A small steel latch, 1.2 mm thick with a 1.6 mm hole, has to swing 70 degrees on a plastic carrier in a breaker, and this piece is its pivot. The carrier's post is 3 mm thick, also with a 1.6 mm hole, and opens at the back into a 2.4 mm recess. A link pushes the latch sideways with 34 N as long as the breaker is on. The latch must fold freely the moment it is released, so it may not be pinched; give it 0.1 mm on each side. The link's wire sweeps past 1.1 mm beyond the latch's outer face. We need 300,000 a year.

The pivot needs a head on one side and a fastening on the other, in a space too small for a clip. A headed pin whose tail is riveted over in the carrier does that with one piece. Cold-heading steel C10C suits both the heading and the riveting, and zinc protects it.

The shank is 1.5 mm, 0.1 mm under the holes. The 34 N acts at the latch's mid-plane, 0.7 mm from the post, so the bending stress is 34 x 0.7/0.331 = 72 MPa, low for this steel.

From head to tail there are 4.4 mm: post 3, latch 1.2 and 0.2 of play. The straight shank has no shoulder to keep that play: riveted as it is, the pin draws its head down on the latch and pinches it, and the breaker may then fail to trip. A slotted steel shim, 0.2 mm thick, must therefore lie between head and latch while the tail is closed, and be pulled out afterwards; the latch must then swing freely. The tail spreads to 2.1 mm inside the recess. The head is 2.8 mm across and only 0.6 mm thick, which keeps it clear of the passing link.

The part in OpenSCAD (millimetres):

```openscad
// Latch pin.

$fn = 96;

LATCH_PIN = 1.5;
LATCH_PIN_SECTION = [
    [0, -0.6], [1.4, -0.6], [1.4, 0], [LATCH_PIN / 2, 0],
    [LATCH_PIN / 2, 4.4], [1.05, 4.4], [1.05, 4.8], [0, 4.8]
];

rotate_extrude()
    polygon(LATCH_PIN_SECTION);
```
